Two white shells form the 130 mm ball head of a tabletop robot. This is the rear one, by which the head is held. Datum: the ball's centre, with the ear axis level.

- Seam: a plane through the ear axis, leaning 33 degrees back from upright. The front shell's edge lies 0.6 mm ahead of it, with a recess 127.8 mm in diameter that ends 2.6 mm ahead.
- Frame: a disc of 53 mm stands on this shell at 55.6 mm below the centre. Four bosses of 5.8 mm at (±12.5, ±12.5) mm reach 2 mm lower, round a 23.6 mm spindle. A neck plate clamps from below at -57.8 mm.
- Ear rings, astride the seam: foot at 61 mm from the centre, bore 48.3 mm; a bar whose underside is at 68 mm takes a 2.2 mm screw 9 mm behind the seam.
- People lift the 1.35 kg robot by this ball.
- 10,000 a year.

Because the seam leans back, the whole flat floor falls in this shell, 6.5 mm clear of the seam at its front edge. The frame and the neck can therefore clamp a floor with no seam in it, 2.2 mm thick, which takes the 13 N lift on the disc's outer part.

The opening in the floor follows the frame's four bosses with 0.15 mm of play. They key into it, so the head cannot slip round when its motor turns it.

A lip 1 mm thick and 2.6 mm high enters the front shell with about 0.45 mm of play at the side. Its end meets the recess and sets an even 0.6 mm shadow gap.

Half of each ear's raised bead and one screw boss per side are moulded on, so an ear ring ties the two shells together. ABS with a 2.5 mm wall is injection moulded along the seam's normal. Two slides form the ears' seats.

CAD program (build123d, mm):

```python
"""Rear head shell."""

import math
from build123d import *

WALL = 2.2
DRAFT, LEAST_DRAFT = 1, 0.75  # ribs and bosses; flat seats and pilot holes
PLAY = 0.15  # round a located moulding
SMALL_L = 6.5
SMALL_PILOT = 1.7
SMALL_BOSS = 4.6
SCREW_BOSS = 5.8
SPEAKER_D = 40
SPEAKER_RIM = 2.6
SPEAKER_RIM_H = 0.7
SPEAKER_TRAY = 3
SPEAKER_CUP = 17
HEAD_R = 65
HEAD_WALL = 2.5
SEAM_LEAN = 33
LIP_H = 2.6
LIP_T = 1
FLOOR_Z = -55.6  # inside the rear shell
THROAT_SIDE = (14, 2.5)  # widens the opening in that floor
PLINTH_R, PLINTH_X, HOOP_R, HOOP_X = 27.8, 61, 24, 62.2  # the white bead under an ear, and its spigot
RING_R = 26.4
BAR_X = 68
BAR_T = 2
EAR_SCREW = 9
YOKE_SCREWS = [(x, y) for x in (-12.5, 12.5) for y in (-12.5, 12.5)]
UP, DOWN = (Align.CENTER, Align.CENTER, Align.MIN), (Align.CENTER, Align.CENTER, Align.MAX)
FAR = 300  # past every piece


def tan(degrees):
    return math.tan(math.radians(degrees))


SEAM = Rot(90 - SEAM_LEAN, 0, 0)  # the head shells' own axes: z is the way the front shell leaves
EARS = [Rot(0, way * 90, 0) for way in (1, -1)]


class Post(BasePartObject):
    """A drafted boss or pin. Its tip, d across, lies at z = 0, and it grows toward -z."""

    def __init__(self, d, length, draft=DRAFT, mode=Mode.ADD):
        cone = Solid.make_cone(d / 2, d / 2 + length * tan(draft), length, Plane((0, 0, 0), x_dir=(1, 1, 0), z_dir=(0, 0, -1)))
        super().__init__(cone, mode=mode)


class Pilot(Post):
    """A cored hole for a thread-forming screw. Its mouth lies at z = 0, and it narrows toward -z."""

    def __init__(self, d, depth):
        super().__init__(d, depth, -LEAST_DRAFT, Mode.SUBTRACT)


def turned(points):
    """The solid of revolution about z with this outline of (radius, z)."""
    with BuildPart() as body:
        with BuildSketch(Plane.XZ):
            Polygon(*points, align=None)
        revolve(axis=Axis.Z)
    return body.part


def ball(r):
    """A sphere whose poles lie on the shells' z, and whose join runs up the back of the head."""
    return Solid.make_sphere(r, Plane((0, 0, 0), x_dir=(0, 1, 0), z_dir=(0, 0, 1)))


def ear_seats(shell):
    """Adds the beads and bosses that the ears sit on to a head shell."""
    middle = HEAD_R - HEAD_WALL / 2
    toe = PLINTH_R + 0.9
    bead = turned([(toe, math.sqrt(middle**2 - toe**2)), (RING_R + 0.4, PLINTH_X), (HOOP_R, PLINTH_X), (HOOP_R - 0.3, HOOP_X), (math.sqrt(middle**2 - HOOP_X**2), HOOP_X)])
    with BuildPart() as seated:
        add(shell)
        with Locations(*[ear * Rot(0, 0, 45) for ear in EARS]):
            add(bead)
        with Locations(*[ear * Pos(x, 0, BAR_X) for ear in EARS for x in (-EAR_SCREW, EAR_SCREW)]):
            Post(SMALL_BOSS, BAR_X - HOOP_X - 1, 2)
            Pilot(SMALL_PILOT, SMALL_L - BAR_T + 0.5)
    return seated.part


def make_speaker_cone():
    a, g, low = SPEAKER_D / 2 - SPEAKER_RIM, -SPEAKER_RIM_H, 0.6 - SPEAKER_TRAY
    line = [(a, g), (a - 1.5, g), (a - 2.5, g + 0.3), (a - 3.6, g), (0.36 * SPEAKER_CUP, low), (0.2 * SPEAKER_CUP, low + 1.1), (0, low + 1.5)]
    with BuildPart() as cone:
        add(turned(line + [(r, z + 0.25) for r, z in line[::-1]]))
    return cone.part


cone = make_speaker_cone()

inner, upright = HEAD_R - HEAD_WALL, SEAM.inverse()
with BuildPart() as room:
    add(ball(inner))
    with Locations(upright * Pos(0, 0, FLOOR_Z)):
        Box(FAR, FAR, FAR, align=DOWN, mode=Mode.SUBTRACT)
with BuildPart() as hollow:
    add(ball(HEAD_R))
    add(room.part, mode=Mode.SUBTRACT)
with BuildPart() as shell:
    add(ear_seats(hollow.part))
    Box(FAR, FAR, FAR, align=UP, mode=Mode.SUBTRACT)
    add(turned([(inner, 0), (inner + LIP_T, 0), (inner + LIP_T - 0.06, LIP_H), (inner + 0.06, LIP_H)]))  # lip
    with Locations(upright * Pos(0, 0, FLOOR_Z - WALL)):
        Box(FAR, FAR, FAR, align=DOWN, mode=Mode.SUBTRACT)  # the neck bears here
    with BuildSketch(upright * Pos(0, 0, FLOOR_Z)):  # the yoke's four bosses key into this opening
        side = [YOKE_SCREWS[2], (THROAT_SIDE[0], -THROAT_SIDE[1]), THROAT_SIDE, YOKE_SCREWS[3]]
        Polygon(*side, *[(-x, -y) for x, y in side], align=None)
        offset(amount=SCREW_BOSS / 2 + PLAY)
    extrude(amount=2 * WALL, both=True, mode=Mode.SUBTRACT)

result = shell.part
```
